To tighten the track, an M4 rod pulls the idler's axle forward. The nut on the rod's front end needs something to push against, and all that is there is the upright front edge of a 3 mm aluminium plate.

Take the rod's axis as datum. The plate's middle plane lies 4.5 mm to one side, parallel to it, and the edge is square to the rod. The M4 lock nut is 7 mm across flats. The pull reaches 200 N when the vehicle reverses hard. The piece must stay on the edge by itself while the nut is turned, and must not twist off under load. Forty a year; grit and scratches are normal.

A block with a groove that straddles the plate's edge does the whole job. It is sawn from 6061 flat bar, then grooved and drilled; at 12 x 14 x 8 mm it needs little else.

The groove is 3.3 mm wide for the 3 mm plate and 4 mm deep, which leaves 4 mm of metal under it. Its middle lies 4.5 mm from the 4.2 mm rod hole, so the rod runs straight.

Because the rod pulls beside the plate, the block wants to tilt with 200 × 4.5 = 900 N·mm, and the groove's walls have to stop it. The free lip is 3 mm thick and 12 mm wide, with a section modulus of 18 mm³, so it bends with 50 MPa at most. That is well within 6061-T6. The nut turns on the flat face opposite.

The model, in CadQuery:

```python
"""Tension cap. The nut bears on z = 0; the groove opposite sits on the plate's nose. The rod passes at the origin."""

import cadquery as cq

PLATE_T = 3
COLLAR_T = 6
CAP_W, CAP_L, CAP_T = 14, 12, 8
CAP_LIP, CAP_GROOVE_W, CAP_GROOVE_DEEP = 3, 3.3, 4
CAP_HOLE, CAP_GROOVE_Y = 4.2, -(COLLAR_T + PLATE_T) / 2

groove = (
    cq.Workplane("XY", origin=(0, CAP_GROOVE_Y, CAP_T))
    .rect(CAP_L, CAP_GROOVE_W)
    .extrude(-CAP_GROOVE_DEEP)
)

cap = (
    cq.Workplane("XY", origin=(0, CAP_GROOVE_Y - CAP_GROOVE_W / 2 - CAP_LIP, 0))
    .box(CAP_L, CAP_W, CAP_T, centered=(True, False, False))
    .cut(groove)
    .faces("<Z")
    .workplane(origin=(0, 0, 0))
    .hole(CAP_HOLE)
)

result = cap
```
